- The steering tiller of a walk-behind cart is a flat oval tube, 75 x 45 mm with 20 mm corners and a 2 mm wall. When let go it springs upright, and its lower end strikes a polyurethane block.
- This part backs up the tube's wall at that spot.
- Block: 40 mm wide and 8 mm high, meeting the middle of the rear 75 mm face from 9 mm above the tube's lower end.
- Blow: 11 J, about 4 kN.
- Later, a bar of 30 x 10 mm is pushed up the tube from below, against its front face. A 4.5 mm cable runs up midway between the tube's front and rear faces. Both must pass.
- 400 a year.

A 2 mm wall would dent under 4 kN, so the force has to reach the tube's sides. A plate across the inside does that with the least material. It is laser-cut from 6 mm S235 and welded in before coating.

Its outline is 70 x 40 mm with matching corners, 0.5 mm clear of the tube all round. The tube's wall can come out 0.2 mm over its 2 mm, so a plate with only 0.1 mm of clearance might not go in. Any seam inside the tube's mouth is ground flush, and the plate is welded in hard against the rear wall.

A notch 32 mm wide, open to the front, lets the 30 mm bar through. It runs 6 mm past the middle, so the cable passes as well. Behind it 14 mm of plate remains as a beam across the notch. Taken as simply supported, it sees 4,000 x 32/4 = 32 N m, on a section of 6 x 14²/6 = 196 mm³. That is 163 MPa, under the 235 MPa yield. The notch's inner corners are rounded to 4 mm.

The part in build123d (millimetres):

```python
"""Tiller foot. Welded into the tiller's mouth, level with the buffer, the polyurethane block: its underside, z = 0, lies 9 above the tube's lower end. x runs to the rear."""

from build123d import *

TUBE_W, TUBE_H, TUBE_R, TUBE_WALL = 75, 45, 20, 2  # flat oval tube of the tiller
FOOT_PLATE_T, FOOT_PLATE_NOTCH = 6, (6, 16)  # a plate in the tube's foot takes the buffer's blow; its notch by end and half width
Z = Vector(0, 0, 1)


def outline(corners, plane=Plane.XY):
    """A sketch through corners (x, y) or (x, y, radius)."""
    with BuildSketch() as sketch:
        area = sum(a[0] * b[1] - a[1] * b[0] for a, b in zip(corners, corners[1:] + corners[:1]))
        Polygon(*[p[:2] for p in corners][::1 if area > 0 else -1], align=None)
        for p in corners:
            if p[2:] and p[2]:
                fillet(sketch.vertices().sort_by_distance((*p[:2], 0))[0], p[2])
    return plane * sketch.sketch


def box(x0, x1, y0, y1, r=0):
    return [(x0, y0, r), (x1, y0, r), (x1, y1, r), (x0, y1, r)]


def oval(inset, plane=Plane.XY):
    with BuildSketch(plane) as sketch:
        RectangleRounded(TUBE_H - 2 * inset, TUBE_W - 2 * inset, TUBE_R - inset)
    return sketch.sketch


end, half = FOOT_PLATE_NOTCH
with BuildPart() as foot:
    extrude(oval(TUBE_WALL + 0.5), amount=FOOT_PLATE_T)  # goes into a tube with a thick wall; welded in hard against the rear one
    extrude(outline(box(-TUBE_H, end, -half, half, 4)), amount=FOOT_PLATE_T, dir=Z, mode=Mode.SUBTRACT)

result = foot.part
```
